Under a flat metal plate in an actuator's end cover run two air ducts, each under pressure in turn. This seal stops air from passing between them or out.

- Groove in the cover: 1.8 mm wide and 1.4 mm deep, one loop round each duct, 3.1 mm from its centre line. A short groove at x = 0 joins the loops.
- Centre lines, x from the mid-plane and y up from the base, bends of 5 mm radius: (26.2, 28.5), (20.5, 23), (−13, 23) and (−26.2, 28.5), (−19, 14), (13, 14).
- The plate is screwed down flat on the groove's edges.
- Up to 0.6 MPa, air with some grease, 5 to 50 °C.
- The seal must stay put until the plate is on. 20,000 are needed a year.

With the groove given, the choice is the section. A bead 1.8 mm high is squeezed by 0.4 mm, or 22%. At 1.1 mm wide it fills 1.98 of the groove's 2.52 mm², 79%, so the rubber has somewhere to go and the plate can still close on metal.

A bead that narrow would lie loose in the groove. Ten pips on each loop, 2 mm across, press 0.1 mm into both walls. They centre the bead and hold it. They are only 0.8 mm high, so the plate does not bear on them directly, but they add a little to the force on it. Across the middle of a pip there is 2.70 mm² of rubber, more than the groove's 2.52. Over the pip's 2 mm of length the fill is 95%, so the surplus moves along the groove and the plate still closes.

The tie at x = 0 makes both loops one moulding, which is placed in one move and cannot lose a half. It is compression moulded in nitrile, which suits greasy air.

The model, in CadQuery:

```python
"""Plate seal."""

import math

import cadquery as cq

bore_z = 18.5
passage_x = 26.7
passage_z = 29
bead_w = 1.1
bead_h = 1.8
bead_groove_w = 1.8
pip_d, pip_h, pip_count = bead_groove_w + 0.2, 0.8, 10  # pips centre each loop in its groove and hold it there
duct_bead_r = 3.1
duct_rise = 4.5
duct_bend_r = 5
duct_x, duct_z = passage_x - 0.5, passage_z - 0.5
duct_a = [(duct_x, duct_z), (20.5, bore_z + duct_rise), (-13, bore_z + duct_rise)]  # each passage crosses to the other bore
duct_b = [(-duct_x, duct_z), (-19, bore_z - duct_rise), (13, bore_z - duct_rise)]


def outline(path, r):
    """The edges, in order, of the round-ended band reaching r to each side of a duct."""
    start, corner, end = [cq.Vector(x, y, 0) for x, y in path]
    d1, d2 = (corner - start).normalized(), (end - corner).normalized()
    n1, n2 = cq.Vector(d1.y, -d1.x, 0), cq.Vector(d2.y, -d2.x, 0)  # to the right of each leg
    turn = math.copysign(1, d1.cross(d2).z)  # 1 for a left bend, -1 for a right one
    setback = duct_bend_r * math.tan(d1.getAngle(d2) / 2)
    bend_in, bend_out = corner - d1 * setback, corner + d2 * setback
    centre = bend_in - n1 * (turn * duct_bend_r)
    out = (corner - centre).normalized()

    line, arc = cq.Edge.makeLine, cq.Edge.makeThreePointArc
    return [
        arc(end + n2 * r, end + d2 * r, end - n2 * r),
        line(end - n2 * r, bend_out - n2 * r),
        arc(bend_out - n2 * r, centre + out * (duct_bend_r - turn * r), bend_in - n1 * r),
        line(bend_in - n1 * r, start - n1 * r),
        arc(start - n1 * r, start - d1 * r, start + n1 * r),
        line(start + n1 * r, bend_in + n1 * r),
        arc(bend_in + n1 * r, centre + out * (duct_bend_r + turn * r), bend_out + n2 * r),
        line(bend_out + n2 * r, end + n2 * r),
    ]


def ducts(width):
    """Bands of that width along the two cross-over ducts, as high as the bead."""
    bands = cq.Workplane("XY")
    for path in (duct_a, duct_b):
        bands = bands.add(cq.Wire.assembleEdges(outline(path, width / 2)))
    return bands.toPending().extrude(bead_h)


def tied_loops(outside, inside, tie):
    """The two loops between those outlines, joined in the middle by a tie of that size."""
    bar = cq.Workplane("XY").center(0, bore_z).rect(*tie).extrude(bead_h)
    return outside.union(bar).cut(inside)


def duct_bead(width):
    """The plate seal's loops round both ducts."""
    return tied_loops(ducts(2 * duct_bead_r + width), ducts(2 * duct_bead_r - width), (width, 2 * duct_rise))


def pip_points(path):
    """Evenly spaced points along the middle of the bead round a duct."""
    edges = outline(path, duct_bead_r)
    total = sum(edge.Length() for edge in edges)
    points = []
    for i in range(pip_count):
        distance = total * (i + 0.5) / pip_count
        for edge in edges:
            if distance <= edge.Length():
                points.append(edge.positionAt(distance / edge.Length()).toTuple()[:2])
                break
            distance -= edge.Length()
    return points


bead = duct_bead(bead_w)

pips = (
    cq.Workplane("XY")
    .workplane(offset=(bead_h - pip_h) / 2)
    .pushPoints(pip_points(duct_a) + pip_points(duct_b))
    .circle(pip_d / 2)
    .extrude(pip_h)
)

result = bead.union(pips)
```
